All the main electronics of a kiosk sit on one carrier that a technician takes out through the rear door. Datum: middle of its front face; y to the rear, z up, +x the kiosk's left.

- The doorway is 240 wide and 188 high, centred on the datum. The rear wall is at y = 122 mm.
- It is screwed to posts with M4 at x = ±108, z = ±82.
- It carries a 170 x 170 computer, 650 g, facing the door on 8 mm standoffs welded to the carrier's back, with its screws outside a 150 mm square.
- It also carries a power board, 66 x 90, a control board, 76 x 90, and an amplifier, 40 x 50. All have M3 holes 4.5 mm in from their edges, and a straight driver must reach every screw.
- On the +x side, keep clear above z = 0 from y = 12 rearward, for the door's lock and some leads.
- Indoors; 600 a year.

The computer takes most of the doorway's width, so the small boards have to stand at its sides. I fold a U from 1 mm DC01: a back 236 x 176 mm and two wings 105 deep. It passes the doorway with 2 mm a side and 6 above and below.

The +x wing is cut down to z = -4, except for a 10 mm lip, and holds the power board. The other keeps its full height, with the control board above and the amplifier below. Boards that face inward are awkward to screw, so 7 mm holes in the opposite wing pass the driver. For the control board it comes over the short wing. The amplifier goes in first, as the power board then hides its driver holes. The computer goes in last, as its heat sink reaches y = 43 mm and would block the driver.

A 140 mm square window in the back removes 0.15 kg of idle sheet. The finish is zinc plating.

The part in FreeCAD (millimetres):

```python
"""Tray. A U whose wings carry the small boards. Origin in the middle of its front face."""

import FreeCAD as App
import Part
from FreeCAD import Vector

LIGHT = 1
LINER_T = LIGHT
CLEAR = {2: 2.4, 3: 3.4, 4: 4.5, 5: 5.5, 6: 6.6, 8: 9}  # clearance holes, by screw
STANDOFF_D = 4.2
DRIVER_WAY = {3: 7, 4: 9, 5: 10, 6: 12}  # holes that pass a screw on a straight driver, by screw


def square(u, v, centre=(0, 0)):
    """Four spots at +-u, +-v about a centre."""
    return [(centre[0] + i * u, centre[1] + j * v) for j in (-1, 1) for i in (-1, 1)]


def moved(spots, centre):
    return [(u + centre[0], v + centre[1]) for u, v in spots]


TRAY_SCREWS = square(108, 82)
TRAY_HALF, TRAY_H, TRAY_WING = 118, 176, 105
TRAY_WINDOW = (140, 140)
POWER_BOARD, CONTROL_BOARD, AMPLIFIER = (66, 90), (76, 90), (40, 50)  # up, and toward the rear
POWER_AT, CONTROL_AT, AMPLIFIER_AT = (-41, 56), (34, 56), (-45, 56)
POWER_WING = -4  # top of the short wing, which leaves the screen's leads and the lock room

# The plane of the front face; its axes are x and z.
FRONT = App.Placement(Vector(0, 0, 0), App.Rotation(Vector(1, 0, 0), 90))


def corner_holes(board):
    return square(board[0] / 2 - 4.5, board[1] / 2 - 4.5)


def side(x):
    """The plane that looks to +x; its axes are y and z."""
    return App.Placement(Vector(x, 0, 0), App.Rotation(Vector(1, 1, 1), 120))


def holes(plane, spots, d, reach=4):
    """Cutters for round holes through the wall that lies at the plane."""
    return [
        Part.makeCylinder(d / 2, 2 * reach, Vector(u, v, -reach)).transformed(plane.toMatrix())
        for u, v in spots
    ]


def window(plane, width, height, radius=2, reach=4):
    """Cutter for a central window with round corners through the wall that lies at the plane."""
    box = block((-width / 2, width / 2), (-height / 2, height / 2), (-reach, reach))
    corners = [e for e in box.Edges if e.BoundBox.ZLength > reach]
    return box.makeFillet(radius, corners).transformed(plane.toMatrix())


def block(x, y, z):
    """A box between three pairs of limits."""
    return Part.makeBox(x[1] - x[0], y[1] - y[0], z[1] - z[0], Vector(x[0], y[0], z[0]))


def round_front(box, radius):
    """Rounds the two upright edges at the front of a box."""
    front = box.BoundBox.YMin
    edges = [e for e in box.Edges if e.BoundBox.ZLength > 1 and e.CenterOfMass.y < front + 0.1]
    return box.makeFillet(radius, edges)


WING_BOARDS = [(TRAY_HALF, POWER_BOARD, POWER_AT), (-TRAY_HALF, CONTROL_BOARD, CONTROL_AT), (-TRAY_HALF, AMPLIFIER, AMPLIFIER_AT)]

# The bent sheet, with an inside radius of its thickness
inner_half = TRAY_HALF - LINER_T
outer = block((-TRAY_HALF, TRAY_HALF), (0, TRAY_WING), (-TRAY_H / 2, TRAY_H / 2))
inner = block((-inner_half, inner_half), (LINER_T, TRAY_WING + 5), (-TRAY_H / 2 - 5, TRAY_H / 2 + 5))
tray = round_front(outer, 2 * LINER_T).cut(round_front(inner, LINER_T))

tray = tray.cut(block((TRAY_HALF - 2, TRAY_HALF + 1), (10, TRAY_WING + 1), (POWER_WING, TRAY_H / 2 + 1)))

cutters = holes(FRONT, TRAY_SCREWS, CLEAR[4])
cutters.append(window(FRONT, *TRAY_WINDOW, 10))
for x, board, centre in WING_BOARDS:
    spots = [(v, u) for u, v in moved(corner_holes(board), centre)]
    cutters += holes(side(x), spots, STANDOFF_D)
    if centre[0] < POWER_WING:  # the driver comes through the other wing, or over the short one
        cutters += holes(side(-x), spots, DRIVER_WAY[3])

result = tray.cut(cutters).removeSplitter()
Part.show(result)
```
